This plate is the underside of a 5-inch quadcopter frame. Four arms lie on it, clamped by a second plate above. Positions are in mm from the frame's centre, x to the left, y to the tail.

- M3 screws from below locate the arms: (±13, ±26) and (0, ±19.6). Play here turns the arms.
- Two upright ribs, 2.5 thick, stand at x = ±8 on tenons 5 long and 2.3 deep, at y = ±10.
- Camera cheeks: M3 screws from below at (±13.3, -65.4).
- M3 stack screws, heads up to 5.7, pass through from below on a 30.5 square.
- M2 transmitter screws, heads 3.8, do the same on squares of 20 and 25.5 about y = 50.8.
- A receiver of 25 x 13 x 6 goes in near y = 46. Its cover needs M2 threads at (±9.8, 50.8).
- Two M2 clearance holes at the nose, (±9.4, -48.4), stay free for the builder; the kit puts nothing in them.
- Each arm levers on the plate with 1.4 N m in flight and 8.7 N m in a hard landing.
- 10,000 a year, at low cost, for wet grass and gravel.

Everything here is a flat outline with holes, so I rout it from phenolic laminate sheet, which is cheap and needs no tool. A thickness of 2.5 mm takes the 2.3 mm tenons without letting them through, and gives a pressed M2 bush its full length.

The six arm holes are 3.1 mm, closer than the 3.2 mm of the cheek holes, because their play turns the arms. A 0.3 mm lead-in from below helps the screws in. The mortises have 0.1 mm of play and are relieved sideways at the corners, so the tenons bear on their whole ends.

Stack screws pass through 6 mm holes. The two transmitter patterns share their diagonals, so four diagonal slots, 4 mm wide, serve both. Their wall to the hatch is 1.3 mm, which clears the heads on the 20 square by 0.1 mm; with a wall of 1.5 mm, the slots' inner ends would stand 0.18 mm in the way of these heads. I ask the designer of the receiver's cover for a lap of 1.3 mm round the hatch as well, because 1.5 mm would reach 0.1 mm into the way of the front two. The hatch is 13.4 x 28.6 mm: the receiver passes with 0.4 mm to spare in width, and its leads have room at the ends.

The landing moment is still to be tested in this laminate.

CAD program (FreeCAD, mm):

```python
"""Bottom plate."""

import math
import FreeCAD as App
import Part
from FreeCAD import Vector

BOTTOM_T = 2.5
M3_CLEAR = 3.2
M3_FITTED = 3.1  # for the two screws that locate each arm
M2_CLEAR = 2.2
BUSH_SEAT = M3_CLEAR  # for the flush M2 bushes of the cover screws
SEAT_LEAD = 0.3  # lead-in of the bushes' seats, the fitted holes and the mortises


def pair(x, y):
    return [(x, y), (-x, y)]


def square(side, y=0):
    return pair(side / 2, y - side / 2) + pair(side / 2, y + side / 2)


POST_X, POST_Y = 13, 26
SOLE_SCREW_Y = -65.4
LAP_Y = 19.6
CHEEK_SCREW_X = 13.3  # 0.3 outside the posts' line, for a wall of 0.8 beside the cheeks' threads
ARM_POSTS = pair(POST_X, -POST_Y) + pair(POST_X, POST_Y)
SOLE_SCREWS = pair(CHEEK_SCREW_X, SOLE_SCREW_Y)
SUPPORT_SCREWS = [(0, -LAP_Y), (0, LAP_Y)]  # each pins the lap of two arms, and draws the plates onto the supports' ends
STACK_HOLES, STACK_ACCESS_D = square(30.5), 6  # board stack 30.5 x 30.5, M3
BAY_Y = 50.8
VIDEO_LARGE = square(25.5, BAY_Y)
VIDEO_SLOT_W, VIDEO_SLOT_WALL = 4, 1.3  # the bottom plate's ways for ISO 4762 M2 heads, and their wall to the hatch, thin enough for the 20 square
NOSE_HOLES = pair(9.4, -48.4)
COVER_SCREWS = pair(9.8, BAY_Y)  # their tips stand in the bay, on each side of the receiver
BOTTOM_FRONT = -68.5
BOTTOM_EDGE = [(6.3, -64.5, 2), (9.5, BOTTOM_FRONT, 1), (16.6, BOTTOM_FRONT, 0.5), (16.6, -54.3, 2), (13.8, -51, 2), (13.8, -44.6, 2),
               (17.5, -41, 2), (17.5, -35.6, 2), (21.8, -30, 3), (21.8, -11, 2), (18.8, -7.3, 2), (18.8, 7.3, 2), (21.8, 11, 2),
               (21.8, 30, 3), (17.5, 35.6, 2), (17.5, 41, 2), (13.6, 44.6, 2), (13.6, 57.6, 2), (16.4, 60.7, 2), (16.4, 68.3, 2),
               (11.5, 70.3, 2), (6, 65, 3)]
HATCH_W, HATCH_L, HATCH_R, HATCH_Y = 13.4, 28.6, 1.5, 46  # a 25 x 13 x 6 receiver goes in through it, on the cover
SUPPORT_X = 8
SUPPORT_T = BOTTOM_T
TENON_Y = 10
TENON_L = 5
TENON_PLAY = 0.1
RELIEF_D = 1.6
MORTISES = pair(SUPPORT_X, -TENON_Y) + pair(SUPPORT_X, TENON_Y)
UP = Vector(0, 0, BOTTOM_T)


def line(start, end):
    return Part.LineSegment(Vector(*start), Vector(*end)).toShape()


def arc(start, middle, end):
    return Part.Arc(Vector(*start), Vector(*middle), Vector(*end)).toShape()


def rounded(corners):
    """A face through corners (x, y, radius)."""
    path = []
    for before, corner, after in zip(corners[-1:] + corners, corners, corners[1:] + corners):
        point, radius = Vector(corner[0], corner[1], 0), corner[2]
        back, on = ((Vector(other[0], other[1], 0) - point).normalize() for other in (before, after))
        half = math.acos(back.dot(on)) / 2
        leg = radius / math.tan(half)
        middle = point + (back + on).normalize() * (radius / math.sin(half) - radius)
        path.append((point + back * leg, middle, point + on * leg))
    edges = []
    for bend, following in zip(path, path[1:] + path[:1]):
        edges.append(arc(*bend))
        edges.append(line(bend[2], following[0]))
    return Part.Face(Part.Wire(edges))


def about_y(half):
    return half + [(-x, y, r) for x, y, r in reversed(half) if x]


def mortises():
    """Relieved sideways at the corners, so that the tenons bear on their whole ends."""
    x, y = (SUPPORT_T + TENON_PLAY) / 2, (TENON_L + TENON_PLAY) / 2
    r = RELIEF_D / 2
    face = Part.Face(Part.Wire([
        arc((x, -y), (x + r, -y + r), (x, -y + 2 * r)),
        line((x, -y + 2 * r), (x, y - 2 * r)),
        arc((x, y - 2 * r), (x + r, y - r), (x, y)),
        line((x, y), (-x, y)),
        arc((-x, y), (-x - r, y - r), (-x, y - 2 * r)),
        line((-x, y - 2 * r), (-x, -y + 2 * r)),
        arc((-x, -y + 2 * r), (-x - r, -y + r), (-x, -y)),
        line((-x, -y), (x, -y)),
    ]))
    return [face.translated(Vector(px, py, 0)).extrude(UP) for px, py in MORTISES]


def video_slots():
    """Under each corner of the transmitter's two patterns, a diagonal way for its screw and the key."""
    inner, outer = (math.hypot(x, x) for x in (HATCH_W / 2 + VIDEO_SLOT_WALL + VIDEO_SLOT_W / 2, VIDEO_LARGE[0][0]))
    r = VIDEO_SLOT_W / 2
    face = Part.Face(Part.Wire([
        line((inner, -r), (outer, -r)),
        arc((outer, -r), (outer + r, 0), (outer, r)),
        line((outer, r), (inner, r)),
        arc((inner, r), (inner - r, 0), (inner, -r)),
    ]))
    return [face.rotated(Vector(0, 0, 0), Vector(0, 0, 1), angle).translated(Vector(0, BAY_Y, 0)).extrude(UP)
            for angle in (45, 135, 225, 315)]


plate = rounded(about_y(BOTTOM_EDGE)).extrude(UP)
plate = plate.cut(mortises())
top = max(plate.Faces, key=lambda face: face.CenterOfMass.z)
mouths = [edge for wire in top.Wires if not wire.isSame(top.OuterWire) for edge in wire.Edges]
plate = plate.makeChamfer(SEAT_LEAD, mouths)

x, low, high = HATCH_W / 2, HATCH_Y - HATCH_L / 2, HATCH_Y + HATCH_L / 2
hatch = rounded([(-x, low, HATCH_R), (x, low, HATCH_R), (x, high, HATCH_R), (-x, high, HATCH_R)]).extrude(UP)
plate = plate.cut([hatch] + video_slots())

holes = []
for places, diameter in ((SOLE_SCREWS, M3_CLEAR), (STACK_HOLES, STACK_ACCESS_D), (NOSE_HOLES, M2_CLEAR),
                         (ARM_POSTS + SUPPORT_SCREWS, M3_FITTED), (COVER_SCREWS, BUSH_SEAT)):
    for x, y in places:
        holes.append(Part.makeCylinder(diameter / 2, BOTTOM_T, Vector(x, y, 0)))
plate = plate.cut(holes)

leads = [Part.makeCone(M3_FITTED / 2 + SEAT_LEAD, M3_FITTED / 2, SEAT_LEAD, Vector(x, y, 0))
         for x, y in ARM_POSTS + SUPPORT_SCREWS]
leads += [Part.makeCone(BUSH_SEAT / 2, BUSH_SEAT / 2 + SEAT_LEAD, SEAT_LEAD, Vector(x, y, BOTTOM_T - SEAT_LEAD))
          for x, y in COVER_SCREWS]
plate = plate.cut(leads)

result = plate
Part.show(result)
```
